- Carries twelve removable strips of eight assay wells. 1,000,000 a year; moulds without side slides.
- Datum: base centre, bench at z = 0, front at −y.
- Base 127.76 × 85.48 mm, R3.18, flange 2.41 high. Body for lids: 122.5–124.5 × 80.5–82.3.
- Wells: 9 mm pitch, 12 in x, 8 in y. Outside diameter 7.36 at z 2.3, 7.62 at z 6.5, 7.71 at z 8.
- Webs between the wells must rest at z 8, which puts the rims at 14.35. Nothing else may reach the rims.
- Each strip's ends reach y ±40.7, undersides at z 12: a 7.8 mm ring in front, a 6.8 mm square tab behind.
- Each strip holds 5 to 16 N straight up, but swings out when a fingernail lifts its ring. It fits one way round.
- 30 N pressing down; up to 60 °C.
- Mark the back left corner.

White ABS is moulded open-and-shut, with 1.2 mm outer walls and decks cored from below.

A grid of 96 open pockets, at least 7.95 mm square at z 6.5, takes the wells with play. Its cross ribs end at z 8 and stop the webs. Every other pocket has two pads, 2 mm wide and 7.52 mm apart, so they grip a 7.62 mm well by 0.1 mm. Alternating them loads each rib from one side, so it bows like a spring. Slots about 1 mm wide free the outermost ribs too. Above z 6.5 the pockets follow the wells' taper, so the pads bear flat; below it they widen the other way, so pins from both mould halves can withdraw.

The front wall drops to 11 mm for a fingernail. The bay's back wall leans out 20° to let a strip swing. Teeth 7.2 mm apart admit the square tab but catch the ring.

The decks stop at 13.8 mm, below the rims. A 5.5 mm cut marks the corner.

CAD program (build123d, mm):

```python
"""Frame."""

from math import atan, degrees, radians, sqrt, tan
from build123d import *

BASE_L, BASE_W, BASE_R = 127.76, 85.48, 3.18
FLANGE_H, PLATE_H = 2.41, 14.35
PITCH, COLUMNS, ROWS = 9, 12, 8
BODY_L, BODY_W, BODY_R = 123.5, 82.1, 1  # at the flange: SBS top, takes a lid
DECK_Z, EDGE_R = 13.8, 0.4  # the rims stand above the decks, so a sealing film stuck over the wells bears on them first and a nail gets under its corners
CORNER_CUT = 5.5  # marks well A1
BAY_L, BAY_W = 111.4, 72  # at the grid's top
STEP_Z, STEP_W = 11.8, 1.8  # the long walls' top, under the strips' tabs
LEDGE_Z = 11  # fingernail room under the front tabs
TOOTH_Z, TOOTH_W = 13, 1.8  # between the back tabs
WALL, DRAFT, INSIDE_R = 1.2, 1, 0.3
FLARE = 20  # the bay's back wall leans out, so that a strip lifted by its ring swings clear
GRID_Z, GRID_H, SILL = 8, 6, 0.15  # top and height of the ribs, and the bay's floor round them
RIB_T, WAIST_Z = 1.05, 6.5  # the ribs are thickest at the pockets' waist
PAD_W = 2  # two grip pads in every other pocket hold the strips by friction
SQUEEZE = 0.1  # the pads stand closer than the well is wide; each of the two sizes is tuned in its tool to 0.03
MOUTH_D = 6.8
FLOOR_D = 6.1
WELL_DEPTH = 11.4
WELL_T = 0.65
COLUMN_X = [(i - (COLUMNS - 1) / 2) * PITCH for i in range(COLUMNS)]
ROW_Y = [(j - (ROWS - 1) / 2) * PITCH for j in range(ROWS)]
LEAN = tan(radians(DRAFT))
FLOOR_Z = PLATE_H - WELL_DEPTH
WELL_SLOPE = (MOUTH_D - FLOOR_D) / 2 / WELL_DEPTH
WELL_TAPER = degrees(atan(WELL_SLOPE))


def bore_d(z):
    return FLOOR_D + 2 * WELL_SLOPE * (z - FLOOR_Z)


def neck_d(z):
    """The outside of a well where it stands in the grid."""
    return bore_d(z) + 2 * WELL_T


def body_outline(inset=0):
    """The frame's outline at the flange, with the cut corner at A1."""
    with BuildSketch() as outline:
        Rectangle(BODY_L - 2 * inset, BODY_W - 2 * inset)
        chamfer(outline.vertices().group_by(Axis.X)[0].sort_by(Axis.Y)[-1], CORNER_CUT - inset * (2 - sqrt(2)))
        fillet(outline.vertices(), BODY_R)
    return outline.sketch


def drafted(sketch, height, angle):
    """Each face of the sketch, raised or sunk by that height; a positive angle narrows it upward."""
    prisms = [extrude(face, amount=height, mode=Mode.PRIVATE) for face in sketch.faces()]
    plane = Plane.XY.offset(sketch.vertices()[0].Z)
    return [p.solid().draft(p.faces().filter_by(Plane.XY, reverse=True), plane, angle) for p in prisms]


def pockets():
    # 96 pockets at their waist, and a row of slots that leaves the outermost rib free at each end
    with BuildSketch(Plane.XY.offset(WAIST_Z)) as grid:
        Rectangle(BAY_L - 2 * SILL, BAY_W - 2 * SILL)
        with GridLocations(PITCH, 0, COLUMNS + 1, 1):
            Rectangle(RIB_T, BAY_W, mode=Mode.SUBTRACT)
        with GridLocations(0, PITCH, 1, ROWS - 1):
            Rectangle(BAY_L, RIB_T, mode=Mode.SUBTRACT)
        fillet(grid.vertices(), INSIDE_R)
        # The pads lie like a chessboard's black squares, so each rib is pressed from one side only and gives like a spring
        pad_t = (PITCH - neck_d(WAIST_Z) + SQUEEZE) / 2
        with Locations([(x, y) for i, x in enumerate(COLUMN_X) for y in ROW_Y[i % 2::2]]):
            with GridLocations(PITCH - pad_t, 0, 2, 1):
                Rectangle(pad_t, PAD_W, mode=Mode.SUBTRACT)
    return grid.sketch


def back_wall_y(z):
    return BAY_W / 2 + (z - GRID_Z) * tan(radians(FLARE))


def between_decks(margin, section):
    """All that lies above a section (y, z) and between the decks' drafted ends."""
    with BuildPart() as room:
        with BuildSketch(Plane.YZ):
            Polygon(*section, (BASE_W / 2, PLATE_H), (-BASE_W / 2, PLATE_H), align=None)
        extrude(amount=BASE_L / 2, both=True)
        with BuildSketch(Plane.XY.offset(PLATE_H)):
            Rectangle(BAY_L + 2 * (margin + (PLATE_H - GRID_Z) * LEAN), BASE_L)
        extrude(amount=-PLATE_H, taper=DRAFT, mode=Mode.INTERSECT)
    return room.part


def frame_hollow():
    # The room under the frame, and the pockets up to their waist
    with BuildPart() as hollow:
        # Inside the body, up to the decks
        with BuildSketch(Plane.XY.offset(FLANGE_H - WALL)):
            add(body_outline(WALL))
        extrude(amount=DECK_Z - FLANGE_H, taper=DRAFT)
        fillet(hollow.edges().group_by(Axis.Z)[-1], EDGE_R)
        # Less the bay and the long walls' tops, a wall's thickness larger
        wall_y, foot_y, foot_z = BAY_W / 2 + WALL, BAY_W / 2 + WALL - STEP_Z * LEAN, GRID_Z - GRID_H
        add(between_decks(WALL, [(-BASE_W / 2, LEDGE_Z - WALL), (-wall_y, LEDGE_Z - WALL), (-foot_y, foot_z), (foot_y, foot_z), (wall_y, GRID_Z),
                                 (back_wall_y(STEP_Z - WALL) + WALL, STEP_Z - WALL), (BASE_W / 2, STEP_Z - WALL)]), mode=Mode.SUBTRACT)
        # Inside the flange: takes the top of the next plate in a stack
        with BuildSketch():
            RectangleRounded(BASE_L - 2 * WALL, BASE_W - 2 * WALL, BASE_R - WALL)
        extrude(amount=FLANGE_H - WALL, taper=DRAFT)
        add(drafted(pockets(), GRID_Z - GRID_H - WAIST_Z, DRAFT / 2))
    return hollow.part


with BuildPart() as frame:
    # Flange: SBS plate footprint
    with BuildSketch():
        RectangleRounded(BASE_L, BASE_W, BASE_R)
    extrude(amount=FLANGE_H, taper=DRAFT)
    fillet(frame.edges().group_by(Axis.Z)[-1], EDGE_R)
    # Body, with a rounded top edge and root
    with BuildSketch(Plane.XY.offset(FLANGE_H)):
        add(body_outline())
    extrude(amount=DECK_Z - FLANGE_H, taper=DRAFT)
    fillet(frame.edges().group_by(Axis.Z)[-1], EDGE_R)
    fillet(frame.faces().filter_by(Plane.XY).sort_by(Axis.Z)[1].inner_wires()[0].edges(), EDGE_R)
    # Bay for the strips, and the long walls, lowered between the decks: ledge and step at the front, teeth at the back
    step_y = -BAY_W / 2 - STEP_W
    add(between_decks(0, [(-BASE_W / 2, LEDGE_Z), (step_y - (STEP_Z - LEDGE_Z) * LEAN, LEDGE_Z), (step_y, STEP_Z),
                          (-BAY_W / 2 - (STEP_Z - GRID_Z) * LEAN, STEP_Z), (-BAY_W / 2, GRID_Z), (BAY_W / 2, GRID_Z),
                          (back_wall_y(TOOTH_Z), TOOTH_Z), (BASE_W / 2, TOOTH_Z)]), mode=Mode.SUBTRACT)
    with BuildSketch(Plane.XY.offset(STEP_Z)):
        with Locations([(x, BODY_W / 2) for x in COLUMN_X]):
            Rectangle(PITCH - TOOTH_W, BASE_W - BAY_W)
    extrude(amount=DECK_Z - STEP_Z, taper=-DRAFT, mode=Mode.SUBTRACT)
    # Above their waist the pockets have the wells' taper, so the pads bear flat
    add(drafted(pockets(), GRID_Z - WAIST_Z, -WELL_TAPER), mode=Mode.SUBTRACT)
    add(frame_hollow(), mode=Mode.SUBTRACT)

result = frame.part
```
